Turn steady rotation into eight locked steps: that is this cam's whole job. One cam turn at 50 rpm must move a dial 45° in 240° on a modified sine law, then hold it without play for 120°.

Datum: cam axis and mid-length. The dial's axis is vertical and passes 43 mm behind the cam axis. Under the dial hang eight rollers, Ø14 × 10 mm, their middles on a 43 mm radius and 25.8 mm above the cam axis, lower ends splayed outward 12°. In assembly the dial is lowered onto the cam at dwell. The shaft can later be lifted ±0.42 mm to set preload.

The shaft seat is Ø22 with a 6 × 6 key; the faces that clamp it stand 60 mm apart. A fixed column passes 30.1 mm from the axis, and the dial's flat underside lies 30 mm above it at mid-lift. One roller presses with up to 1.13 kN. Oil bath; 200 a year.

The column would allow a radius of 30.1 mm, but the dial's underside limits it to 30 − 0.42 = 29.58 mm with the shaft at its highest. At Ø58 the cam clears the column by 1.1 mm and the underside by at least 0.58 mm, and touches each roller along about 8 mm. There 1.13 kN gives 0.418 √(1,130 × 210,000 / (8 × 7)) = 860 MPa, so I use 16MnCr5, case-hardened.

In dwell two rollers straddle a rib without lead, about 18.9 mm thick at their middles. It is 0.02 mm wider than their gap. Their splay makes it a wedge, so lifting the shaft tightens it.

Where a flank doesn't guide, it stands 0.3 mm or more clear and leans back 6°, so a roller can go straight in at dwell. The track's roots have R3. The end walls are cut back 4 mm where the track runs out.

The blank is turned, the keyway broached with R0.5 corners against quench cracks, and the track milled with stock. After hardening, the bore is ground, and from it every guiding flank.

The part in CadQuery (millimetres):

```python
"""Barrel cam, its axis on z and its mid-length at z = 0.

At mid-dwell +y points up and +x toward the dial's axis. CAM_Z and ROLLER_Z are heights above the table's base, 40 below the cam axis.
"""

import math
import cadquery as cq

EDGE = 0.5
STATIONS = 8
STEP = 360 / STATIONS
INDEX_ANGLE = 240
DWELL_ANGLE = 360 - INDEX_ANGLE
FOLLOWER_R = 43
CAM_Y, CAM_Z = -FOLLOWER_R, 40
ROLLER_D, ROLLER_H = 14, 10
ROLLER_Z, SPLAY = 65.8, 12  # a roller's middle, on the follower circle; degrees by which its lower end leans outward
ROLLER_HEIGHT = ROLLER_Z - CAM_Z
CAM_D, CAM_L, CAM_BORE = 58, 60, 22
PRELOAD = 0.02  # the rib is so much wider than the gap between two rollers, with the shaft at the middle of its lift
BEARS = {1: (-198, 84), -1: (102, 468)}  # the braking and the driving flank are preloaded from and to
CROSSOVER_PLAY = 0.02  # while one roller drives alone, its groove is so much wider than it
GUIDES_ROLLER = {1: (-198, 162), -1: (84, 468)}  # each flank lies within that play from and to; the preload is back before the torque reverses
IDLE_CLEAR, IDLE_DRAFT = 0.3, 6  # elsewhere a roller turns clear of its idle flank, which leans back so that in dwell the roller lifts straight out
RUN_IN = 18  # degrees of the ramps on which a flank meets and leaves a roller
FLANK_FOOT, TRACK_ROOT_R = -ROLLER_H / 2 - 0.2, 3  # along a roller from its middle; the root below leaves room for the cam's lift and the wheel's run-out
RUN_OUT_T, RUN_OUT_D, RUN_OUT_R = 4, 39, 3.5
RUN_OUTS = ((1, 184, 244), (-1, -76, -32))  # end, from and to degrees
CAM_KEY = (6, 40, 3.5)
CAM_KEYWAY = 2.9
CAM_KEYWAY_R = 0.5  # against cracks in the quench


def polar(r, angle, z=0):
    return (r * math.cos(math.radians(angle)), r * math.sin(math.radians(angle)), z)


def modified_sine(t):
    """The share of a step that is done at the share t of the index angle."""
    if t < 1 / 8:
        rise = math.pi * t - math.sin(4 * math.pi * t) / 4
    elif t < 7 / 8:
        rise = 2 + math.pi * t - 9 / 4 * math.sin((4 * t + 1) * math.pi / 3)
    else:
        rise = 4 + math.pi * t - math.sin(4 * math.pi * t) / 4
    return rise / (4 + math.pi)


def dial_angle(cam_angle):
    """How far the dial has turned when the cam has turned so far from mid-dwell."""
    turns, rest = divmod(cam_angle - DWELL_ANGLE / 2, 360)
    return STEP * (turns + modified_sine(min(rest / INDEX_ANGLE, 1)))


def roller_axis(cam_angle, up):
    """The point of a roller's axis so far up from its middle, as seen from the cam."""
    rise, inward, _ = polar(up, SPLAY)
    forward, along, _ = polar(FOLLOWER_R - inward, STEP / 2 - dial_angle(cam_angle))
    x, y = -CAM_Y - forward, ROLLER_HEIGHT + rise
    cos, sin, _ = polar(1, cam_angle)
    return cq.Vector(x * cos + y * sin, y * cos - x * sin, along)


def ramp(angle, start, end):
    """Rises smoothly from 0 to 1 between two angles."""
    return (1 - math.cos(math.pi * min(max((angle - start) / (end - start), 0), 1))) / 2


def beyond(cam_angle, first, last):
    """Is 0 between two cam angles, and rises to 1 on the ramps before and after them."""
    return 1 - ramp(cam_angle, first - RUN_IN, first) + ramp(cam_angle, last, last + RUN_IN)


def flank_gap(cam_angle, up, side):
    """Between a flank and its roller; two flanks that bear share the preload."""
    idle = IDLE_CLEAR + (up - FLANK_FOOT) * math.tan(math.radians(IDLE_DRAFT))
    return (PRELOAD + CROSSOVER_PLAY) * beyond(cam_angle, *BEARS[side]) + idle * beyond(cam_angle, *GUIDES_ROLLER[side]) - PRELOAD / 2


def track_ways(cam_angle, up):
    """The directions across the track and out of it, square to the travel of that point of a roller's axis."""
    travel = (roller_axis(cam_angle + 0.01, up) - roller_axis(cam_angle - 0.01, up)).normalized()
    across = (roller_axis(cam_angle, 1) - roller_axis(cam_angle, 0)).cross(travel).normalized()
    return across, travel.cross(across)


def flank_point(cam_angle, up, side, off=0):
    """Where a flank comes nearest to the roller so far up from its middle, or the point so far off the flank there."""
    across, _ = track_ways(cam_angle, up)
    return roller_axis(cam_angle, up) + across * (side * (ROLLER_D / 2 + flank_gap(cam_angle, up, side) - off))


def track_section(cam_angle):
    """Both lines of contact up to beyond the rim, their roots and the floor."""
    across, out = track_ways(cam_angle, FLANK_FOOT)
    flanks, roots = [], []
    for side in (1, -1):
        flanks.append([flank_point(cam_angle, up, side) for up in (FLANK_FOOT, 0, ROLLER_H / 2 + 1)])
        centre = flank_point(cam_angle, FLANK_FOOT, side, TRACK_ROOT_R)
        roots.append([centre + way.normalized() * TRACK_ROOT_R for way in (out * -1, across * side - out, across * side)])
    arc, line = cq.Edge.makeThreePointArc, cq.Edge.makeLine
    return cq.Wire.assembleEdges([
        arc(*roots[0]),
        arc(*flanks[0]),
        line(flanks[0][2], flanks[1][2]),
        arc(*flanks[1][::-1]),
        arc(*roots[1][::-1]),
        line(roots[1][0], roots[0][0]),
    ])


def track_end(cam_angle):
    """Closes the track beyond the cam: a flat middle, and a skirt from it to the section, which is not flat."""
    section = track_section(cam_angle)
    middle = roller_axis(cam_angle, 0)
    across, _ = track_ways(cam_angle, 0)
    plane = cq.Plane(middle, across, across.cross(roller_axis(cam_angle, 1) - middle))
    corners = [plane.toLocalCoords(edge.startPoint()) for edge in section]
    flat = cq.Wire.makePolygon([plane.toWorldCoords((p.x / 2, p.y / 2)) for p in corners], close=True)
    return cq.Solid.makeLoft([section, flat], True).Faces() + [cq.Face.makeFromWires(flat)]


def cam_track():
    """The room that one roller sweeps in three indexes and the two dwells between them."""
    start, stretch = -DWELL_ANGLE // 2 - INDEX_ANGLE, DWELL_ANGLE
    end = start + 3 * INDEX_ANGLE + 2 * DWELL_ANGLE
    skin = track_end(start) + track_end(end)
    for first in range(start, end, stretch):
        piece = cq.Solid.makeLoft([track_section(angle) for angle in range(first, first + stretch + 1, 3)])
        skin += [face for face in piece.Faces() if face.geomType() != "PLANE"]
    return cq.Workplane(obj=cq.Solid.makeSolid(cq.Shell.makeShell(skin)).fix())


def cam_blank():
    return (
        cq.Workplane("XY")
        .cylinder(CAM_L, CAM_D / 2)
        .faces(">Z")
        .workplane()
        .hole(CAM_BORE)
        .edges(cq.selectors.RadiusNthSelector(0))
        .chamfer(EDGE)
    )


def run_out(way, first, last):
    inside, outside = RUN_OUT_D / 2, CAM_D / 2 + 2
    z0, z1 = way * (CAM_L / 2 - RUN_OUT_T), way * CAM_L / 2
    return (
        cq.Workplane("XZ")
        .polyline([(inside, z0), (outside, z0), (outside, z1), (inside, z1)])
        .close()
        .revolve(last - first, (0, 0, 0), (0, 1, 0))
        .edges("|Z")
        .fillet(RUN_OUT_R)
        .rotate((0, 0, 0), (0, 0, 1), first)
    )


cam = cam_blank().cut(cam_track())

# The outer walls are cut back where the track runs out
for way, first, last in RUN_OUTS:
    cam = cam.cut(run_out(way, first, last))

# Keyway, DIN 6885
keyway = (
    cq.Workplane("XY")
    .box(CAM_BORE / 2 + CAM_KEYWAY, CAM_KEY[0], CAM_L, centered=(False, True, True))
    .edges("|Z")
    .fillet(CAM_KEYWAY_R)
)
cam = cam.cut(keyway)

result = cam
```
